Under each front arm of a 185 g folding drone, a cover closes the wire channel and holds that corner off the ground, 28 mm below the closed motor cup. Measured from the hinge axis and from the closed cup's underside, which is the cover's own, the arm is a channel 9 mm wide outside, with 1 to 1.7 mm walls. Its open underside lies at height 5.6 up to 14.5 mm out, and at 0.5 from 20.5 mm on. Its eye sits on the cover at height 7.1, round a 7 mm post, and its 23 mm cup at height 3.5, 81.5 mm out. A lug on the cup, 9.5 to 14.2 mm from the motor's axis and 14° from straight out, away from the side that the arm folds to, overhangs the leg's place. The arm has pilots for 1.4 mm screws 11.5 and 46 mm out and 7 mm from the motor's axis; the first lies 0.7 mm off the arm's middle, away from the folding side, and the last 60° from straight out, toward it. A spring under the eye, at height 5.6, pushes up two opposite ridges with 50° flanks, 5.7 to 6.7 mm from the hinge axis and square to the open arm. They must hold the arm open and folded by 117°. The leg carries 0.45 N standing, and hard landings. Yearly need: 100,000.

One ABS moulding can be lid, detent plate and leg, because all three draw vertically. A 1 mm strip follows the arm's underside and fits inside the channel with 0.1 mm of play a side. At the hinge it becomes a 1.5 mm disc.

Two pairs of grooves cross the underside of that disc, 117° apart. They are cut slightly deeper than the 0.3 mm catch, so that the ridges seat on both flanks and leave no slack. The post's hole has a chamfered mouth.

Under the motor the strip widens into a dish that meets the cup's rim. The leg grows from its edge, under the lug, and tapers to 3.3 x 3.6 mm at the ground. A core hollows its upper 22 mm to keep the walls near 1 mm, and a hole 1.5 mm across goes 5 mm up into the middle of the foot from the ground. That leaves walls of 0.9 to 1.4 mm round the hole and a 1 mm floor between it and the core. Left solid, the lower 10 mm would start at 4.3 x 5 mm, over four times the walls, which freeze first and would leave it to sink and to hold voids. The screw heads are 1.15 mm high and sit in wells 1.3 mm deep, so none stands proud.

The model, in CadQuery:

```python
"""Front left cover."""

import math
import cadquery as cq

WALL = 1.0
DRAFT = 1.0
PLAY = 0.1
SMALL_CLEAR, SMALL_WELL = 1.6, 3.1
REACH = 81.5
FOLD = 117.15  # an arm folds until its cup meets the body
ROOT_Z = 5.6
RISE = (18, 22)
DROP = (14.5, 20.5)
LUG_ANGLE = -14
LEG = 28
BEAM_HALF = 4.5
BEAM_Z = 0.5
BEAM_TOP = 13
EYE_R = 7.3
EYE_PLATE = 1.5
FLARE_HALF, FLARE_IN, FLARE_OUT = 7.1, 9, 18  # the beam widens into the eye over these lengths
CUP_R = 11.5
CUP_SEAM = 3.5
CUP_WALL = 1.2
LUG = [(9.5, -4.4), (14.2, -2.9), (14.2, 2.9), (9.5, 4.4)]
LEG_ROOT = [(7.8, -3.0), (10.2, -3.7), (13.9, -2.7), (13.9, 2.7), (10.2, 3.7), (7.8, 3.0)]
LEG_TIP = [(8.2, -1.4), (9.4, -1.8), (11.5, -1.4), (11.5, 1.4), (9.4, 1.8), (8.2, 1.4)]
LEG_CORE = 23
FOOT, FOOT_BORE, FOOT_DEPTH = (9.85, 0), 1.5, 5  # the hole up into the foot ends WALL under the leg's core
COVER_SCREWS = [(11.5, -0.7), (46, 0)]  # along and across the beam
COVER_WELL = 1.3
ROOT_WALL, ROOT_END = 1.7, 34  # wall of the channel at its root, and where it has thinned to WALL
POST_D = 7.0
POST_BORE = 7.2
SHIM_PEG_R = 5.6
CATCH = 0.3
RIDGE_HALF = 0.25
RIDGE_FLANK = 50


def slope(degrees):
    return math.tan(math.radians(degrees))


def polar(r, degrees, centre=(0, 0)):
    return centre[0] + r * math.cos(math.radians(degrees)), centre[1] + r * math.sin(math.radians(degrees))


def turned(points, degrees, centre=(0, 0)):
    c, s = polar(1, degrees)
    return [(centre[0] + x * c - y * s, centre[1] + x * s + y * c) for x, y in points]


def inset(points, by):
    """The outline with each of its sides moved inward."""
    sides = list(zip(points, points[1:] + points[:1]))
    hand = math.copysign(1, sum(a[0] * b[1] - a[1] * b[0] for a, b in sides))
    normals = [cq.Vector(a[1] - b[1], b[0] - a[0], 0).normalized() * hand for a, b in sides]
    shifts = [(m + n) * (by / (1 + m.dot(n))) for m, n in zip(normals[-1:] + normals, normals)]
    return [(x + s.x, y + s.y) for (x, y), s in zip(points, shifts)]


def loft(sections, on=cq.Plane.named("XY")):
    """A ruled solid through outlines, each given with its height over a plane."""
    wires = [
        cq.Wire.makePolygon([on.toWorldCoords((x, y, z)) for x, y in points], close=True)
        for points, z in sections
    ]
    return cq.Solid.makeLoft(wires, True)


def cylinder(spot, d, z0, z1):
    return cq.Workplane("XY", origin=(*spot, z0)).circle(d / 2).extrude(z1 - z0)


def cone(spot, d, z0, z1, draft):
    """A round boss from z0, where it is d across, to z1; it narrows on the way by the draft."""
    height = abs(z1 - z0)
    return cq.Solid.makeCone(
        d / 2, d / 2 - height * slope(draft), height, cq.Vector(*spot, z0), cq.Vector(0, 0, z1 - z0)
    )


def ridge(crest, foot, radii, angle, deeper=0):
    """A ridge or groove of a detent between two heights. It widens outward, so that its flanks bear along its length."""
    low, high = [RIDGE_HALF + (crest - z) / slope(RIDGE_FLANK) for z in (foot, crest + deeper)]
    section = [(low, foot), (high, crest + deeper), (-high, crest + deeper), (-low, foot)]
    on = cq.Plane(origin=(0, 0, 0), xDir=(*polar(1, angle + 90), 0), normal=(*polar(1, angle), 0))
    return loft([([(x * r / SHIM_PEG_R, z) for x, z in section], r) for r in radii], on)


def beam_section(s):
    """Section of the channel between the beam's walls."""
    inner = FLARE_HALF - (FLARE_HALF - BEAM_HALF) * min(s / FLARE_IN, 1)
    outer = FLARE_HALF - (FLARE_HALF - BEAM_HALF) * min(s / FLARE_OUT, 1)
    wall = PLAY + (ROOT_WALL if s < ROOT_END else WALL)

    def side(half, z):
        return half - wall - (z - BEAM_Z) * slope(DRAFT)

    return [(-side(outer, 0), 0), (side(inner, 0), 0), (side(inner, BEAM_TOP), BEAM_TOP), (-side(outer, BEAM_TOP), BEAM_TOP)]


def underside(lift=0):
    """Side view of the beam's lower edge, from behind the eye to beyond the cup."""
    return [(-12, ROOT_Z + lift), (DROP[0] + lift / 3, ROOT_Z + lift), (DROP[1] + lift / 3, BEAM_Z + lift), (REACH + 20, BEAM_Z + lift)]


def at_cup(points):
    return turned(points, LUG_ANGLE, (REACH, 0))


def cover_screws():
    """Place of each screw of the cover, and the height of the cover's underside there."""
    cup = polar(7, -math.copysign(60, LUG_ANGLE), (REACH, 0))
    return list(zip([*COVER_SCREWS, cup], (ROOT_Z, BEAM_Z, 0)))


def leg_section(z):
    """The leg's outline at a height, from its root at 0 down to its tip."""
    k = -z / LEG
    return [(a + (c - a) * k, b + (d - b) * k) for (a, b), (c, d) in zip(LEG_ROOT, LEG_TIP)]


def leg_core(wall):
    """The hollow of the leg, open to the top"""
    low = -min(LEG - wall, LEG_CORE - wall)
    plans = ((leg_section(low), low), (LEG_ROOT, 0), (inset(LEG_ROOT, -PLAY), CUP_SEAM + 1))
    return loft([(at_cup(inset(plan, wall)), z) for plan, z in plans])


def cover_part():
    """Closes eye, channel and cup from below, and carries the leg."""
    eye, cup = (0, 0), (REACH, 0)
    stations = (0, FLARE_IN, *RISE, ROOT_END, REACH - 8)
    channel = loft([(beam_section(s), s) for s in stations], cq.Plane.named("YZ"))
    cover = (
        cq.Workplane("XZ")
        .polyline(underside() + underside(WALL)[::-1])
        .close()
        .extrude(60, both=True)
        .intersect(cq.Workplane(obj=channel))
        .union(cylinder(eye, 2 * EYE_R, ROOT_Z, ROOT_Z + EYE_PLATE))
        .cut(cylinder(eye, POST_BORE + PLAY, 0, BEAM_TOP))
        .cut(cone(eye, POST_BORE + PLAY + 2 * (0.3 + PLAY), ROOT_Z - PLAY, ROOT_Z + 0.3 + PLAY, 45))
    )
    # detent grooves for the open and the folded arm, so deep that the ridges seat on both flanks
    for angle in (90, 90 - abs(FOLD)):
        for way in (angle, angle + 180):
            cover = cover.cut(ridge(ROOT_Z + CATCH, ROOT_Z - PLAY, (POST_D / 2, EYE_R + PLAY), way, deeper=0.08))
    # dish under the cup, lug and hollow leg
    lug_foot = inset(LUG, CUP_SEAM * slope(2))
    cover = (
        cover.union(cone(cup, 2 * CUP_R, CUP_SEAM, 0, 2))
        .union(loft([(at_cup(LUG), CUP_SEAM), (at_cup(lug_foot), 0)]))
        .union(loft([(at_cup(LEG_ROOT), 0), (at_cup(LEG_TIP), -LEG)]))
        .cut(cone(cup, 2 * (CUP_R - CUP_WALL), WALL, CUP_SEAM + 1, -DRAFT))
        .cut(leg_core(WALL))
    )
    # the foot is cored from the ground, so that it doesn't sink
    cover = cover.cut(cone(at_cup([FOOT])[0], FOOT_BORE, -LEG - PLAY, FOOT_DEPTH - LEG, DRAFT))
    for spot, z in cover_screws():
        cover = (
            cover.union(cylinder(spot, SMALL_WELL + 2 * WALL, z + WALL / 2, z + COVER_WELL + WALL))
            .cut(cylinder(spot, SMALL_WELL, z - 1, z + COVER_WELL))
            .cut(cylinder(spot, SMALL_CLEAR, z, z + 4))
        )
    return cover


result = cover_part()
```
